Round each end of a motor's winding, the copper comes close to an earthed aluminium shield. The wire's outer face lies at radius 85 mm, from 5.5 to 25.5 mm above the core's end face, and the shield's wall comes in to radius 86.2 mm at four inner corners. Its floor lies 30.8 mm above the core. At least 4 mm of air path is wanted from wire to wall, for a 600 V supply. The part goes on before the winding is set in resin. There are two ends to a motor and 8,000 motors a year.

Straight across, only 1.2 mm of air separates wire and wall, which is short of the 4 mm asked, so a thin barrier lengthens the path.

It is a hoop of polyester laminate, 0.25 mm thick, lying on the wire at radius 85.03 mm. It starts 1 mm above the core and ends at 28.5 mm, 3 mm past the wire. A spark over its top must climb those 3 mm, cross the film's edge and then go 0.9 mm to the wall, which makes more than 4 mm. The lower edge reaches 4.5 mm below the wire. The top still clears the shield's floor by 2.3 mm. A straight strip is cut on a steel-rule die and closed to a hoop, with a lap, over a hot mandrel.

CAD program (build123d, mm):

```python
"""Head band. A hoop round a winding head. It stands 3 past the wire, so that any way through the air to the shield is more than 4 long."""

from build123d import *

LINER_T = 0.25
HEAD_H = 25.5
HEAD_OUTER_R = 85
HEAD_BAND_FOOT, HEAD_BAND_TOP = 1, HEAD_H + 3  # film between each head and its shield's wall
GLUE = 0.03


def profile(corners, plane=Plane.XZ):
    """A closed outline through corners (u, v) or (u, v, radius); on Plane.XZ it is a half section (r, z)."""
    if sum(a[0] * b[1] - a[1] * b[0] for a, b in zip(corners, [*corners[1:], corners[0]])) < 0:
        corners = corners[::-1]
    with BuildSketch() as sketch:
        Polygon(*[corner[:2] for corner in corners], align=None)
        for radius in sorted({corner[2] for corner in corners if len(corner) > 2}):
            spots = [Vector(corner[:2]) for corner in corners if corner[2:] == (radius,)]
            fillet([v for v in sketch.vertices() if any((Vector(v) - spot).length < 1e-4 for spot in spots)], radius)
    return plane * sketch.sketch


def band(inner_r, outer_r, z0, z1):
    """Half section of a plain ring."""
    return profile([(inner_r, z0), (outer_r, z0), (outer_r, z1), (inner_r, z1)])


HEAD_BAND_R = HEAD_OUTER_R + GLUE

with BuildPart() as hoop:
    revolve(band(HEAD_BAND_R, HEAD_BAND_R + LINER_T, HEAD_BAND_FOOT, HEAD_BAND_TOP), Axis.Z)

result = hoop.part
```
